Our robot's forearm lengthens by 390 mm. Design the member that moves out and carries the wrist.

Lengths count forward from the elbow's axis. The slide runs in a fixed box tube, 112 mm high and 82 mm wide inside, that ends at 405 mm. Plastic pads line it from 252.5 to 402.5 mm and will be cut to suit your section, but need at least 5 mm a side. Drawn in, your front end must stand 40 mm clear of the tube.

The wrist's neck plugs into the front end. On its upper and lower faces it has M5 threads 25 and 57 mm from that end, 14 mm either side of the middle. The feed nut's block plugs into the rear, with M5 threads 22 mm in, 20 mm either side. A 20 mm lead screw, a cable chain and a 34 mm motor share the inside.

At full stroke 20 kg hangs 0.91 m beyond the pads, and the wrist adds 9 kg at about 0.64 m. Outdoors; 40 a year.

Three things have to fit inside, so a closed box is the natural section: stiff both ways, guided on four sides, and sold by the metre. I take 100 × 70 mm with 4 mm walls in 6061-T6. That leaves 6 mm a side for pads and play, and 92 × 62 mm inside.

Load and wrist bend it by about 235 N m at the pads' front edge. The section's modulus is 36,200 mm³, so the stress is under 7 MPa. The room inside decides the size, not strength.

The length follows from the stroke. Drawn in, the front end is at 445 mm, and at full stroke at 835. The tail should then still reach almost through the pads, to 255 mm, which makes 580 mm.

The shop saws it, drills it in a jig and anodises it. Its twelve M5 holes are countersunk, since the upper and lower faces run over the pads and nothing may stand proud.

The model, in CadQuery:

```python
"""Slide, drawn in: x runs forward from the elbow's axis, y up; y and z count from the tube's middle."""

import cadquery as cq


def both(size, about=0):
    return about - size, about + size


def grid(xs, ys):
    return [(x, y) for x in xs for y in ys]


def shifted(points, by):
    return [(x + by[0], y + by[1]) for x, y in points]


CLEAR = {3: 3.4, 4: 4.5, 5: 5.5, 6: 6.6, 8: 9, 10: 11}
FOREARM = 500
FOREARM_Z = -103
TUBE_T = 4
SLIDE, SLIDE_X = (100, 70), (-135, 445)
TAIL_SCREWS = grid([SLIDE_X[0] + 22], both(20))
NECK_SCREWS = grid((-80, -112), both(14, FOREARM_Z))


def box_tube(section, wall, start, end):
    plane = cq.Workplane("YZ", origin=(start, 0, 0))
    bore = plane.rect(*[size - 2 * wall for size in section]).extrude(end - start)
    return plane.rect(*section).extrude(end - start).edges("|X").fillet(wall).cut(bore)


slide = box_tube(SLIDE, TUBE_T, *SLIDE_X)
for side in both(1):
    wall = cq.Plane(origin=(0, side * SLIDE[0] / 2, 0), xDir=(1, 0, 0), normal=(0, side, 0))
    slide = (
        slide.copyWorkplane(cq.Workplane(wall))
        .pushPoints(TAIL_SCREWS + shifted(NECK_SCREWS, (FOREARM, -FOREARM_Z)))
        .cskHole(CLEAR[5], 2.24 * 5, 90, depth=TUBE_T)
    )

result = slide
```
